This folding arm carries one rotor, its motor and a landing foot on a 95 g quadcopter. Datum: the rotor axis; x outward along the arm, y toward the folded body, z up from the arm's lower rim.

- It turns 123° on a post at (-68.7, 6.5), 5.05 mm across at the top and 5.26 at the foot, in a gap from z -0.15 to 8.45.
- Body stops meet it at (-37.7, 5.4) folded and near (-59, -4.1) open.
- Motor: 7 × 20 mm, lying along x, front face x -8.7, axis z 5.2, 0.8 W of heat under the rotor's downwash.
- Two bushes, 4 mm across and 2 long, start at z 8.4 and 12.7, above a 16 mm gear.
- A cover closes it from below and holds the motor's lower half. Three 1.4 × 4 mm tapping screws hold it, at (0, ±9.8) and (-39, 1). Its detent tongue bends from x -46 toward the hinge.
- Two 0.7 mm leads leave at the hinge.
- The ground lies at z -34.4.
- Loads: 0.43 N of lift, 5 mN·m of torque.
- Yearly need: 100,000.

Motor, gear and leads go in from below, so the arm is a channel open on that side, moulded in ABS with 1 mm walls. The beam is 10.8 × 11 mm, just enough for the 7 mm can, its saddles and the walls.

Two saddles, 1.1 mm thick, grip the can by 0.1 mm across. Their flared mouths lead it in. Six slots in the roof lead the downwash over it.

Both bushes sit in one tube, pressed in from its two ends, so a single piece holds them in line. Each seat has eight flats, 2 % tight, which crush as the bush goes in; a full round seat would need closer tolerances.

The root is a wide lobe, 8.3 mm high, with 0.15 mm of play above and below. A 7.4 mm journal inside it runs on the post, with about 0.2 mm of play. A window beside it lets the leads out.

The long leg is hollowed from above and ends in a round heel cored from below, which avoids thick sections. Three screw bosses take the cover.

CAD program (build123d, mm):

```python
"""Front left arm."""

import functools
import math
from build123d import *

ARM_T = 1
DRAFT = 0.7  # degrees
LEAN = math.tan(math.radians(DRAFT))
SMALL_PILOT = 1.1
SMALL_BOSS = 3.2
FRONT_PIVOT = (24, -17)
FRONT_ROTOR = (30.5, 51.7)
FRONT_Z = 34.4
REAR_PIVOT = (27.6, 43.5)
REAR_ROTOR = (31.9, -28.5)
REAR_Z = 6.8
FRONT_HEADING, REAR_HEADING = 90, -88.4  # where the folded arms point
ARM_W, ARM_H, ARM_EDGE = 10.8, 11, 0.6
POD_R, DOME_R, DOME_Z, POD_TOP = 9.5, 4.2, 13.9, 14.7
EAR_Y, EAR_D, EAR_TOP, EAR_RIB_D, LEG_TOP = 9.8, 3.3, 6.2, 2, 5.7
LOBE_H, KNUCKLE_R, SHOULDER = 8.3, 6.6, 5.6
LOBE = [(21, -10.6), (4.5, -10.6, 12), (-3.3, -7.2, 12), (-8.4, 0.5, 6), (-4, 7.4, 5), (5, 7.4, 5), (10.5, -1.5), (21, -2.2)]  # about the pivot
FRONT_STEP = [(18, -1.1), (11.2, -5.3), (11.6, -11.9)]  # where the beam of the front arm begins
RAMP_L, RAMP_DROP = 45, 1.9  # its top rises from there
LEG = [(6.5, 5.6), (10.3, 5.6, 1), (15.3, 2.8, 0.6)]
FRONT_FOOT, REAR_FOOT = [(12.2, 3.7), (13.1, 3.55, 1), (14.85, 2.1, 0.6)], [(9.2, 4), (11.3, 4, 1), (15, 2.1, 0.6)]
HEEL_X, HEEL_D, HEEL_TOP, HEEL_CORE, LEG_CORE_END = 12.4, 4.5, -14, 10, -22
POST_D, POST_PLAY, JOURNAL_D = 5, 0.25, 7.4  # hinge post
TONGUE_ROOT = -46
TONGUE_T = 2.4
WINDOW_ANGLE = {"front": 172, "rear": 156}
WINDOW_W, WINDOW_H = 3.6, 5.5  # way out for the motor leads
COVER_GAP = 0.1
COVER_EAR_D = 3.7
COVER_SINK = 0.9
COVER_SCREW = (-39, 1)
EAR_SEAT = COVER_SINK + 1.2  # where the cover's ears meet the screw posts
COOLING_X = -18.7
ROOF_VENT = (3.8, 1.5)
ROOF_PITCH = (4.8, 3)
CREASE_X, CREASE_STEP = (-47, -58), 0.25  # a slanted step on the rear arm's inner flank, from foot to head
MOTOR_D = 7
MOTOR_L = 20
MOTOR_X = -8.7
MOTOR_Z = 5.2
SADDLES = (-10.8, -26.6)
SADDLE_Z = 3
MOTOR_GRIP = 0.1
RIB = 1.1
BUSH_D, BUSH_L, TUBE_D, TUBE_Z = 4, 2, 6.3, 8.4
CRUSH = 0.0225  # the share of its diameter by which a pressed seat is tight


def turned(point, angle):
    c, s = math.cos(math.radians(angle)), math.sin(math.radians(angle))
    return (point[0] * c - point[1] * s, point[0] * s + point[1] * c)


def moved(corners, x, y):
    return [(c[0] + x, c[1] + y, *c[2:]) for c in corners]


def flipped(corners):
    """The same outline on the other side of the centre line."""
    return [(-c[0], *c[1:]) for c in reversed(corners)]


def both(half):
    return half + [c for c in flipped(half) if c[0]]


def oblong(x0, x1, y0, y1, r=0):
    return [(x0, y0, r), (x1, y0, r), (x1, y1, r), (x0, y1, r)]


def sides(corners, inset=0.0, z=0.0):
    """The edges of an outline through corners (x, y, radius), its sides moved inward by inset: one number, or one for each side."""
    points, n = [Vector(c[0], c[1], z) for c in corners], len(corners)
    hand = math.copysign(1, sum(points[k - 1].cross(points[k]).Z for k in range(n)))
    insets = inset if isinstance(inset, list) else [inset] * n
    ways = [(points[(k + 1) % n] - points[k]).normalized() for k in range(n)]
    stops = []
    for k, corner in enumerate(corners):
        come, go = ways[k - 1], ways[k]
        sine = come.cross(go).Z
        at = points[k] + (go * insets[k - 1] - come * insets[k]) * (hand / sine)
        if len(corner) > 2 and corner[2]:
            r = max(corner[2] - insets[k] * math.copysign(1, sine * hand), 0.2)
            half = math.radians(come.get_angle(go)) / 2
            reach = r * math.tan(half)
            stops.append([at - come * reach, at + (go - come).normalized() * (r / math.cos(half) - r), at + go * reach])
        else:
            stops.append([at])
    edges = []
    for k, stop in enumerate(stops):
        edges += [Edge.make_three_point_arc(*stop)] if len(stop) > 1 else []
        edges.append(Edge.make_line(stop[-1], stops[(k + 1) % n][0]))
    return edges


def outline(corners, inset=0.0, z=0.0):
    return Wire(sides(corners, inset, z))


def ruled(*sections):
    """A straight loft through sections of like edges, whose flat faces stay planes."""
    faces = [Face(Wire(sections[0])), Face(Wire(sections[-1]))]
    for lower, upper in zip(sections, sections[1:]):
        for a, b in zip(lower, upper):
            quad = [a @ 0, a @ 1, b @ 1, b @ 0]
            flat = a.geom_type == GeomType.LINE and abs((a % 0).cross((quad[3] - quad[0]).normalized()).dot(b % 0)) < 1e-9
            faces.append(Face(Wire.make_polygon(quad)) if flat else Face.make_surface_from_curves(a, b))
    return Solid(Shell(faces)).fix()


def lofted(corners, *levels):
    """An outline carried through levels (z, inset)."""
    return ruled(*(sides(corners, inset, z) for z, inset in levels))


def drafted(corners, z0, z1, inset=0.0):
    """An outline that has its size at z0 and narrows by the draft toward z1."""
    return lofted(corners, (z0, inset), (z1, inset + abs(z1 - z0) * LEAN))


def slab(corners, z0, z1, inset=0.0):
    return Solid.extrude(Face(outline(corners, inset, z0)), (0, 0, z1 - z0))


def boss(at, z0, z1, d):
    """A round boss that is d across at its tip z0 and grows by the draft toward its root z1."""
    return Solid.make_cone(d / 2, d / 2 + abs(z1 - z0) * LEAN, abs(z1 - z0), Plane((*at, z0), z_dir=(0, 0, z1 - z0)))


def bore(at, z0, z1, d, lead=0.2, lean=0.0):
    """A hole from its mouth z0 to z1, with a lead-in."""
    depth = abs(z1 - z0)
    profile = [(0, 0), ((d + depth * lean) / 2 + lead, 0), ((d + depth * lean) / 2, lead), ((d - depth * lean) / 2, depth), (0, depth)]
    return Plane((*at, z0), z_dir=(0, 0, z1 - z0)) * Solid.revolve(Face(Plane.XZ * outline(profile)), 360, Axis.Z)


def pilot(at, z0, z1, d):
    """The cored hole of a tapping screw: d across halfway down, with draft."""
    return bore(at, z0, z1, d, 0.15, LEAN)


def rib(corners, tip, root):
    """A rib that has the outline at its tip and grows by the draft toward its root."""
    return lofted(corners, (tip, 0), (root, -abs(root - tip) * LEAN))


def pivot_of(kind):
    """The hinge axis in the arm's own coordinates."""
    pivot, rotor, heading = (FRONT_PIVOT, FRONT_ROTOR, FRONT_HEADING) if kind == "front" else (REAR_PIVOT, REAR_ROTOR, REAR_HEADING)
    x, y = turned((pivot[0] - rotor[0], pivot[1] - rotor[1]), -heading)
    return x, abs(y)


def beam_plan(kind):
    x, y = pivot_of(kind)
    end = moved(FRONT_STEP, x, y) if kind == "front" else [(x + SHOULDER - 2, ARM_W / 2), (x + SHOULDER - 2, 0), (x + SHOULDER, -1), (x + SHOULDER, -ARM_W / 2)]
    return [(-4, -ARM_W / 2), (-4, ARM_W / 2), *end]


def knuckle_neck():
    """Where the room in a rear knuckle opens into the beam."""
    x = pivot_of("rear")[0]
    return oblong(x + 1, x + 10, -1.6, ARM_W / 2 - 0.2)


@functools.cache
def pod(inset=0.0, foot=0.0):
    r, rim, dome_r, dome_z = POD_R - inset, ARM_H + 0.15 - inset * 0.75, DOME_R - inset, DOME_Z - inset * 0.7
    with BuildPart() as shape:
        with BuildSketch(Plane.XZ):
            with BuildLine():
                Polyline((dome_r, dome_z), (dome_r - 0.1, POD_TOP - inset), (0, POD_TOP - inset), (0, foot), (r - foot * LEAN, foot), (r - rim * LEAN, rim))
                RadiusArc((r - rim * LEAN, rim), (dome_r, dome_z), -16)
            make_face()
        revolve(axis=Axis.Z)
    return shape.part


def arm_body(kind, inset=0.0, foot=0.0):
    """The arm's outer body or, with an inset, the room in it."""
    pivot, top = pivot_of(kind), ARM_H - inset
    with BuildPart() as shape:
        add(pod(inset, foot))
        edge = [(top, inset + top * LEAN)] if inset else [(top - ARM_EDGE, top * LEAN), (top, ARM_EDGE + top * LEAN)]
        add(lofted(beam_plan(kind), (foot, inset + foot * LEAN), *edge))
        if kind == "front":
            with BuildSketch(Plane.XZ):
                start = pivot[0] + FRONT_STEP[1][0] - 1
                Polygon((start, top - RAMP_DROP), (start + RAMP_L, top + 0.1), (start, top + 0.1), align=None)
            extrude(amount=ARM_W, both=True, mode=Mode.SUBTRACT)
            add(drafted(moved(LOBE, *pivot), foot, LOBE_H - inset, inset + foot * LEAN))
        else:
            add(boss(pivot, top, foot, 2 * (KNUCKLE_R - inset - top * LEAN)))
            if inset:
                add(drafted(knuckle_neck(), foot, top, inset))
    return shape.part


def across(half):
    """A leg's outline from its half."""
    return half + [(c[0], -c[1], *c[2:]) for c in reversed(half)]


def leg_pocket(kind):
    """The core that hollows a leg from above."""
    end = LEG_CORE_END if kind == "front" else ARM_T - REAR_Z
    mouth = across([(POD_R + 0.1, 4.3), (10.2, 4.2), (14.1, 2.1)])
    floor = across([(12, 2.8), (12.3, 2.7), (13.8, 1.5)] if kind == "front" else [(10.1, 3.2), (11, 3.15), (14, 1.6)])
    return drafted(across(LEG), LEG_TOP + 1, ARM_T, ARM_T + 0.08).fuse(ruled(sides(mouth, 0, ARM_T), sides(floor, 0, end)))


def lead_window(kind):
    return Pos(*pivot_of(kind)) * Rot(0, 0, WINDOW_ANGLE[kind]) * drafted(oblong(JOURNAL_D / 2 + 0.8, 11, -WINDOW_W / 2, WINDOW_W / 2), -1, WINDOW_H)


def ear_slot(foot):
    """Room under the screw posts for the cover's ears."""
    return slab(oblong(-COVER_EAR_D / 2 - COVER_GAP, COVER_EAR_D / 2 + COVER_GAP, -EAR_Y - 3, EAR_Y + 3), foot, EAR_SEAT)


def motor_seat():
    return Solid.make_cylinder((MOTOR_D - MOTOR_GRIP) / 2, MOTOR_L, Plane((MOTOR_X, 0, MOTOR_Z), z_dir=(-1, 0, 0)))


def saddle_mouth():
    """The flared way into the arm's saddles."""
    half = (MOTOR_D - MOTOR_GRIP) / 2
    return Plane.YZ * slab(both([(half + 0.4, SADDLE_Z), (half + 0.02, SADDLE_Z + 1), (half - 0.001, MOTOR_Z + 0.05)]), MOTOR_X - MOTOR_L, MOTOR_X)


def crush_seat(d, mouth, floor):
    """Eight flats that a bush crushes, behind a lead-in."""
    corner = d * (1 - CRUSH) / 2 / math.cos(math.pi / 8)
    return lofted([turned((corner, 0), 45 * k) for k in range(8)], (mouth, -0.15), (mouth + math.copysign(0.25, floor - mouth), 0), (floor, 0))


@functools.cache
def arm(kind):
    pivot, roof, inner = pivot_of(kind), ARM_H - ARM_T / 2, ARM_W / 2 - ARM_T / 2
    root_h, ground, foot = (LOBE_H, -FRONT_Z, FRONT_FOOT) if kind == "front" else (ARM_H, -REAR_Z, REAR_FOOT)
    ears, (screw_x, screw_y), low_roof = [(0, EAR_Y), (0, -EAR_Y)], COVER_SCREW, roof - 0.1 - RAMP_DROP * 0.6 * (kind == "front")
    with BuildPart() as piece:
        # faceted leg; the long front one ends in a round heel
        add(drafted(across(LEG), 0, LEG_TOP))
        add(ruled(sides(across([(POD_R - ARM_T + 0.1, LEG[0][1]), *LEG[1:]])), sides(across(foot), 0, ground)))
        if kind == "front":
            add(boss((HEEL_X, 0), ground, HEEL_TOP, HEEL_D))
            add(boss((HEEL_X, 0), ground + HEEL_CORE, ground, HEEL_D / 2 - 0.1), mode=Mode.SUBTRACT)
        add(leg_pocket(kind), mode=Mode.SUBTRACT)
        add(arm_body(kind))
        # screw posts on the pod wall, with a slim rib above each
        add([*(boss(at, EAR_TOP, 0, EAR_D) for at in ears), *(boss((x, y * 0.96), ARM_H, EAR_TOP, EAR_RIB_D) for x, y in ears)])
        add([arm_body(kind, ARM_T), ear_slot(0)], mode=Mode.SUBTRACT)
        with BuildSketch(Plane.XY.offset(ARM_H)):
            with Locations((COOLING_X, 0)):
                with GridLocations(*ROOF_PITCH, 3, 2):
                    SlotOverall(*ROOF_VENT)
        extrude(amount=-ARM_H / 2, mode=Mode.SUBTRACT)
        if kind == "rear":
            (foot_x, head_x), head = CREASE_X, ARM_H - ARM_EDGE - 0.4
            add(ruled(sides(oblong(head_x - 1, foot_x, inner, ARM_W / 2 + CREASE_STEP)), sides(oblong(head_x - 0.8, head_x, inner, ARM_W / 2 + CREASE_STEP - head * LEAN), 0, head)))
        # motor saddles: their flanks grip the can, and their crowns set its height
        seat = [Pos(0, 0, MOTOR_GRIP / 2) * cut for cut in (motor_seat(), saddle_mouth())]
        add([rib(oblong(x - RIB / 2, x + RIB / 2, -inner, inner), SADDLE_Z + 0.2, roof - 0.2) - seat for x in SADDLES])
        # one tube for both bushes, the motor's end rib, the cover's boss with the rib that its tongue bends about, and the hinge journal
        add([boss((0, 0), TUBE_Z, POD_TOP - ARM_T / 2, TUBE_D),
             rib(moved(oblong(-RIB, 0, -2, 2), MOTOR_X - MOTOR_L - 0.15, 0), MOTOR_Z + 2.2, roof - 0.1 - 0.5 * (kind == "front")),
             boss(COVER_SCREW, TONGUE_T, low_roof, SMALL_BOSS), rib(oblong(TONGUE_ROOT + 0.2, screw_x, screw_y - RIB / 2, screw_y + RIB / 2), TONGUE_T, low_roof),
             boss(pivot, 0, root_h - ARM_T / 2, JOURNAL_D)])
        add([crush_seat(BUSH_D, TUBE_Z, TUBE_Z + BUSH_L), crush_seat(BUSH_D, POD_TOP, POD_TOP - BUSH_L), boss((0, 0), POD_TOP, TUBE_Z, BUSH_D - 1),
             *(pilot(at, EAR_SEAT, EAR_TOP - 0.75, SMALL_PILOT) for at in ears), pilot(COVER_SCREW, TONGUE_T, TONGUE_T + 4.6, SMALL_PILOT),
             boss(pivot, root_h, 0, POST_D + POST_PLAY), lead_window(kind)], mode=Mode.SUBTRACT)
    return piece.part


result = arm('front')
```
